- Top deck of a robot's frame. It holds the turning neck and its drive.
- Datum: neck axis, underside; x across, y rearward, mm.
- Four pillars below, M6 at (±45,±92).
- Bearing below: outer ring 120, eight M5 screws from below on a 105 circle, the first at 22.5 degrees from x; three 6 mm pins centre it. Its inner ring, up to 84.5 across, turns.
- Gear motor below at (0,−80): boss 22, four M3 on a 28 circle at 45 degrees.
- On top: pressed 6 mm stop pins at (±54,10.5); home switch, M3 at (±8,55).
- Cable bushing for a 25 mm hole at (0,92).
- Loads: 90 N down, 150 N sideways 39 above the datum.
- Warm air from below must escape upward.
- The shell's inside is about 117 in radius here.
- 200 a year.

Gear mesh and bearing both depend on this one plate, so their seats must be cut from the same datum. I laser-cut 5 mm 6061 and finish the motor seat, pin holes and threads in a jig. The bearing's M5 screws get a full diameter of thread.

The disc is 224 across. That leaves about 5 mm to the shell and 6 mm of metal outside the pillar holes. The middle is bored to 92: the turning inner ring clears it by almost 4 all round, while the outer ring still bears on a band 14 wide.

The motor's boss sits in a 22.03 hole, which fixes the centre distance. Three pins on a 126 circle touch the bearing's rim and centre it, so the ring needs no turned recess.

Two slots, 70 × 24, lie at the sides, between the pillars, and let the warm air out.

CAD program (OpenSCAD, mm):

```openscad
// Neck deck.

$fn = 256;

BEARING_OD = 120;  // outer diameter
BEARING_N = 8;  // holes in each ring
BEARING_PCO = 105;  // outer ring's holes' circle
MOTOR_BOSS = 22;  // centring boss diameter
MOTOR_PCD = 28;  // bolt circle
MOTOR_N = 4;  // tapped holes
GROMMET_HOLE = 25;  // hole in the panel
HOME = [12, 9, 5, 16];
DOWEL_D = 6;
DOWEL_SEAT = 5.97;
PLATE_T = 5;
CLEAR_M3 = 3.4;  // ISO 273, medium
CLEAR_M6 = 6.6;
PILLAR_AT = [45, 92];
NECK_DECK_D = 224;
NECK_DECK_BORE = 92;
NECK_WAY = [0, 92];
MODULE = 1;
GEAR_TEETH = 128;
PINION_TEETH = 32;
MOTOR_Y = -MODULE * (GEAR_TEETH + PINION_TEETH) / 2;
MOTOR_SEAT = MOTOR_BOSS + 0.03;
LIMIT_R = 55;
LIMIT_ANGLE = 101;
eps = 0.01;

function four(x, y) = [for (i = [-1, 1], j = [-1, 1]) [i * x, j * y]];

function ring_of(circle, count, start = 0) =
    [for (k = [0 : count - 1]) circle / 2 * [cos(start + 360 * k / count), sin(start + 360 * k / count)]];

function around(at, offsets) = [for (p = offsets) at + p];

// Points of the left side (+x), then their mirror images.
function sides(points) = [for (side = [1, -1], p = points) [side * p[0], p[1]]];

PILLARS = four(PILLAR_AT[0], PILLAR_AT[1]);
OUTER_SCREWS = ring_of(BEARING_PCO, BEARING_N, 180 / BEARING_N);
MOTOR_SCREWS = around([0, MOTOR_Y], ring_of(MOTOR_PCD, MOTOR_N, 45));
LIMIT_PINS = sides(ring_of(2 * LIMIT_R, 1, LIMIT_ANGLE - 90));
HOME_SCREWS = sides([[HOME[3] / 2, LIMIT_R]]);
BEARING_PINS = ring_of(BEARING_OD + DOWEL_D + 0.02, 3, 90);  // they centre the outer ring

// Circles of one diameter, to be taken out of a plate.
module holes(d, points) {
    for (p = points)
        translate(p) circle(d = d);
}

// Upright slot, length over its round ends.
module slot(length, width) {
    hull()
        for (side = [-1, 1])
            translate([0, side * (length - width) / 2]) circle(d = width);
}

linear_extrude(PLATE_T)
    difference() {
        circle(d = NECK_DECK_D);
        circle(d = NECK_DECK_BORE);
        for (p = sides([[84, -10]]))
            translate(p) slot(70, 24);  // warm air leaves by the neck
        holes(5, OUTER_SCREWS);
        holes(3, HOME_SCREWS);
        holes(CLEAR_M6, PILLARS);
        holes(DOWEL_SEAT, concat(LIMIT_PINS, BEARING_PINS));
        holes(MOTOR_SEAT, [[0, MOTOR_Y]]);
        holes(CLEAR_M3, MOTOR_SCREWS);
        holes(GROMMET_HOLE, [NECK_WAY]);
    }
```
